The shaft carries a robot's whole forearm and turns it 170° each way. Distances are along its axis from the elbow axis, forward positive.

In front, a tube with a 66 mm bore, 50 mm deep, starts at 56. A seal for a 55 mm shaft lies between 47 and 55, a four-point bearing 50 × 65 × 7 from 38 to 45, and a bearing 40 × 62 × 12 from −16 to −28. Both bearings slide into the housing from the front, on the shaft. At −33 a strain wave cup is attached: bore 11 mm, six M3 on a 19 mm circle. Two 4 mm stop pins stand out of the shaft at 13 and 21.

A 4 mm cable has to get from the housing, whose passage is 62.4 mm wide, into the tube, and survive the rolling. Bending at the front bearing is 79 N m; torque is 21 N m, or 50 at the stop. Coolant mist outside. 150 a year.

The cable shapes the middle. Between the bearings the shaft narrows to a 38 mm waist, round which the cable lies in loose turns that open and close. A 13 mm cross hole takes it into a 20 mm bore and on into the tube. Left sharp, the hole's two rims, on the waist and in the bore, where the cable turns forward, would chafe the moving cable: both are rounded to 1 mm. The hole lies 1.5 mm off the collar, to leave room for that at the outer one.

Bending at the cross hole is small: the rear bearing's 1.24 kN at 23 mm gives 29 N m, or 6 N/mm² in a 38/20 section before the hole is counted. So aluminium does, and saves weight at the elbow. The shaft is turned from 7075, with bearing seats, seal track and cup pilot in one chucking, so they run true.

A seal lip would wear bare aluminium, so the track is hard anodised; the close fits are masked.

The front spigot is 66.06 mm, for a shrink fit in the tube, with four radial M5 threads to secure it. A circlip groove behind the front seat holds that bearing. The stop pins are pressed into a 49 mm collar.

The model, in FreeCAD:

```python
"""Roll shaft. Its axis is Z, with z = 0 at the elbow axis and +Z to the rear, so places forward of the elbow are negative. The wrist's cable winds round its waist and enters by the cross hole."""

import FreeCAD as App
import Part
from FreeCAD import Vector
from math import cos, radians, sin

ROLL_BEARING = (50, 65, 7)
REAR_BEARING = (40, 62, 12)
ROLL_SEAL = (55, 68, 8)
SLIP = 0.03
UNDER = 0.02
LEAD_IN = 0.5
HOUSING_FRONT = -45
DRIVE4_BAY = (44, 196, 32.5, -30.5)
REAR_BEARING_X = 16
ROLL_STOP_X = -17
ROLL_STOP_PIN = (4, 16)
ROLL_STOP_PITCH = 8
TUBE_REAR = -56
TUBE_SPIGOT = 66
TUBE_SCREW_X = -67
TUBE_SCREW_ANGLES = (45, 135, 225, 315)
TUBE_SPIGOT_L = 50
TUBE_SHRINK = 0.06
ROLL_BORE, ROLL_BORE_END, ROLL_ENTRY, ROLL_WAIST, ROLL_COLLAR = 20, 20, -1, (38, -9, 14), 49
ROLL_RIM = 1  # rounds both rims of the cross hole, where the moving cable bends
FLEXSPLINE = (42.9, 21.4)
FLEX_BOSS = (11, 27.2, 3.6)
FLEX_PCD = 19
SEAT_T = 13.4
SEAT_RECESS = 3
PITCH = {3: 0.5, 4: 0.7, 5: 0.8, 6: 1, 8: 1.25}
UP = (0, 0, 1)
PLUS_X = (1, 0, 0)
MINUS_X = (-1, 0, 0)
PLUS_Y = (0, 1, 0)


def polar(centre, r, angle):
    return (centre[0] + r * cos(radians(angle)), centre[1] + r * sin(radians(angle)))


def circle_of(pcd, count, start=0):
    return [polar((0, 0), pcd / 2, start + 360 * k / count) for k in range(count)]


def journal(bearing):
    """The k5 shaft that a bearing is pressed on."""
    return bearing[0] + 0.01


SPLINE_Z = SEAT_RECESS - SEAT_T
FLEX_Z = SPLINE_Z + FLEXSPLINE[1]
FLEX_SCREWS = circle_of(FLEX_PCD, 6)
ROLL_STOP_PINS = [ROLL_STOP_X + s * ROLL_STOP_PITCH / 2 for s in (-1, 1)]


def turned(*profile):
    """A revolve about Z of corners (diameter, z); a third number chamfers that corner."""
    corner, points = [Vector(p[0] / 2, 0, p[1]) for p in profile], []
    for k, p in enumerate(profile):
        ends = (corner[k - 1], corner[(k + 1) % len(corner)])
        points += [corner[k] + (e - corner[k]).normalize() * p[2] for e in ends] if len(p) > 2 else [corner[k]]
    face = Part.Face(Part.makePolygon(points + points[:1]))
    return face.revolve(Vector(0, 0, 0), Vector(0, 0, 1), 360)


def seats(level, spots, way=UP):
    """Places for holes and screws on a face that looks that way; spots are the two other coordinates, in x, y, z order."""
    k = [abs(c) for c in way].index(1)
    x_dir, z_dir = Vector(*(PLUS_Y if k == 0 else PLUS_X)), Vector(*way)
    turn = App.Rotation(x_dir, z_dir.cross(x_dir), z_dir, "ZXY")
    return [App.Placement(Vector(*spot[:k], level, *spot[k:]), turn) for spot in spots]


def holes(shape, places, d, depth):
    drill = Part.makeCylinder(d / 2, depth, Vector(0, 0, -depth))
    return shape.cut([drill.transformed(place.toMatrix()) for place in places])


def tapped(shape, places, m, depth):
    """Blind threads, with the tap drill's hole running on below them."""
    core = round(m - PITCH[m], 1)
    shape = holes(shape, places, m, depth)
    return holes(shape, places, core, depth + 2 * PITCH[m])


def flexspline_pilot(face, way):
    """The end of a reducer's output, as corners from its face in to the axis; the flexspline's bore sits on it."""
    d, tip = FLEX_BOSS[0] - SLIP, face + way * (FLEX_BOSS[2] - 0.1)
    return [(d, face), (d, tip, LEAD_IN), (0, tip)]


def tube_screw_seats(d):
    place = seats(d / 2, [(0, TUBE_SCREW_X)], PLUS_X)[0]
    return [App.Placement(Vector(0, 0, 0), App.Rotation(Vector(0, 0, 1), a)) * place for a in TUBE_SCREW_ANGLES]


nose, seat, end = TUBE_REAR - TUBE_SPIGOT_L, HOUSING_FRONT + ROLL_BEARING[2], DRIVE4_BAY[0] - FLEX_Z
front, rear, spigot = journal(ROLL_BEARING), journal(REAR_BEARING), TUBE_SPIGOT + TUBE_SHRINK
(waist, x0, x1), shoulder, hub = ROLL_WAIST, 46, REAR_BEARING_X + REAR_BEARING[2] + 1

shaft = turned(
    (48, nose, 1), (spigot, nose, LEAD_IN), (spigot, TUBE_REAR), (ROLL_SEAL[0], TUBE_REAR),
    (ROLL_SEAL[0], HOUSING_FRONT, 0.8), (front, HOUSING_FRONT), (front, seat),
    (47, seat), (47, seat + 2.15), (front, seat + 2.15), (front, seat + 6),
    (ROLL_COLLAR, seat + 8), (ROLL_COLLAR, x0), (waist, x0), (waist, x1),
    (shoulder, x1), (shoulder, REAR_BEARING_X), (rear, REAR_BEARING_X), (rear, hub, LEAD_IN),
    (waist, hub), (waist, end, LEAD_IN), *flexspline_pilot(end, 1),
    (0, ROLL_BORE_END), (ROLL_BORE, ROLL_BORE_END), (ROLL_BORE, TUBE_REAR - 6),
    (44, TUBE_REAR - 6), (44, nose + 28), (48, nose + 26),
)
shaft = shaft.rotated(Vector(0, 0, 0), Vector(0, 0, 1), 90)  # a quarter turn keeps the surfaces' seams out of the cross hole's rims
shaft = tapped(shaft, seats(end, FLEX_SCREWS), 3, 7)
shaft = holes(shaft, seats(waist / 2 + 1, [(0, ROLL_ENTRY)], PLUS_X), 13, waist / 2 - 4)
rims = [e for e in shaft.Edges if abs(e.CenterOfMass.z - ROLL_ENTRY) < 7 and not isinstance(e.Curve, Part.Line)]
shaft = shaft.makeFillet(ROLL_RIM, rims)
shaft = holes(shaft, seats(-ROLL_COLLAR / 2 - 1, [(0, x) for x in ROLL_STOP_PINS], MINUS_X), ROLL_STOP_PIN[0] - UNDER, ROLL_COLLAR / 2 - 4)
shaft = holes(shaft, tube_screw_seats(spigot + 2), 5, 14)

result = shaft
Part.show(result)
```
